Each year 600,000 of these caps hold the M6 terminal nuts of circuit breakers, six to a breaker, while a fitter tightens the lug screw to 6 N m. The cap drops from above into a bay with its floor 10.5 mm above the panel, and the underside of a copper strap lies over it at 15 mm; the bay is 20 mm wide 6 mm behind the screw's axis and widens to 21.1 mm at the case's end, 10 mm in front of the axis, but a wall higher up leaves only 8 mm in front for the way in. Behind the bay a cross channel 23.3 mm wide runs from 6 to 9.8 mm behind the axis; the nut is 10 mm across flats and up to 5.2 mm high, and an insulating cup below, with a 13.5 mm bore, must be kept from sliding out towards the case's end.

Tightening tries to turn the nut, and the cap passes that 6 N m on to the case. It is injection moulded in glass-filled polyamide, which is tough enough for a nut pocket; the torque is still to be proved by test.

- **Pocket.** It is 10.2 mm across flats and 5.2 mm deep, so the nut lies flush under the strap. When tightened it pulls against copper, and the plastic carries torque but no clamping force.
- **T shape.** A head 23 mm wide drops into the cross channel behind the 20 mm bay. The cap then cannot slide out of the end, and it fits the bay closely enough not to turn.
- **Front.** It stops 7.8 mm ahead of the axis, to pass the wall above.
- **Spigot.** A round boss of 13.3 mm reaches 1.9 mm into the cup and locks it in place. The boss also gives the nut a floor 1.2 mm thick.
- **Cores.** Two pockets from below, 1.6 mm wide, break up the solid sides.

CAD program (CadQuery, mm):

```python
"""Terminal cap."""

import math

import cadquery as cq

LENGTH = 130
END = LENGTH / 2
SIDES = (-1, 1)
DRAFT, WALL = 0.5, 2
BAY_BACK = 45
BAY_DEEP = 49
BAY_FLOOR = 10.5
TERMINAL_Y = 55
SHELF = 15
NUT_H = 5.2

front, neck, back = END - WALL - 0.2 - TERMINAL_Y, BAY_DEEP - 0.15 - TERMINAL_Y, BAY_BACK + 0.3 - TERMINAL_Y

floor = cq.Workplane("XY", origin=(0, 0, BAY_FLOOR))

# Wide back bar, and a flared tongue rooted 2 mm inside it
bar = (
    floor.center(0, (back + neck) / 2)
    .rect(2 * 11.5, neck - back)
    .extrude(SHELF - BAY_FLOOR, taper=DRAFT)
)
root = 9.85 - 2 * (10.35 - 9.85) / (front - neck)
tongue = (
    floor.polyline([(root, neck - 2), (10.35, front), (-10.35, front), (-root, neck - 2)])
    .close()
    .extrude(SHELF - BAY_FLOOR, taper=DRAFT)
)
body = bar.union(tongue)

# Rebate under the front edge
body = body.cut(floor.center(0, (7.3 + 9) / 2).rect(22, 9 - 7.3).extrude(0.6))

# Boss below the cap
body = body.union(cq.Workplane("XY", origin=(0, 0, 8.6)).circle(13.3 / 2).extrude(BAY_FLOOR - 8.6))

# Side slots, open below
body = body.cut(
    floor.pushPoints([(s * (7 + 8.6) / 2, (-7.5 + 6) / 2) for s in SIDES])
    .rect(8.6 - 7, 6 + 7.5)
    .extrude(SHELF - WALL - BAY_FLOOR)
)

# Nut pocket, narrowing downward, with a corner on +y
nut = (
    cq.Workplane(cq.Plane(origin=(0, 0, SHELF), xDir=(0, 1, 0), normal=(0, 0, -1)))
    .polygon(6, 2 * 5.1 / math.cos(math.radians(30)))  # ISO 4032 M6 nut
    .extrude(NUT_H, taper=DRAFT)
)
body = body.cut(nut)

result = body.cut(cq.Workplane("XY").circle(6.6 / 2).extrude(SHELF))
```
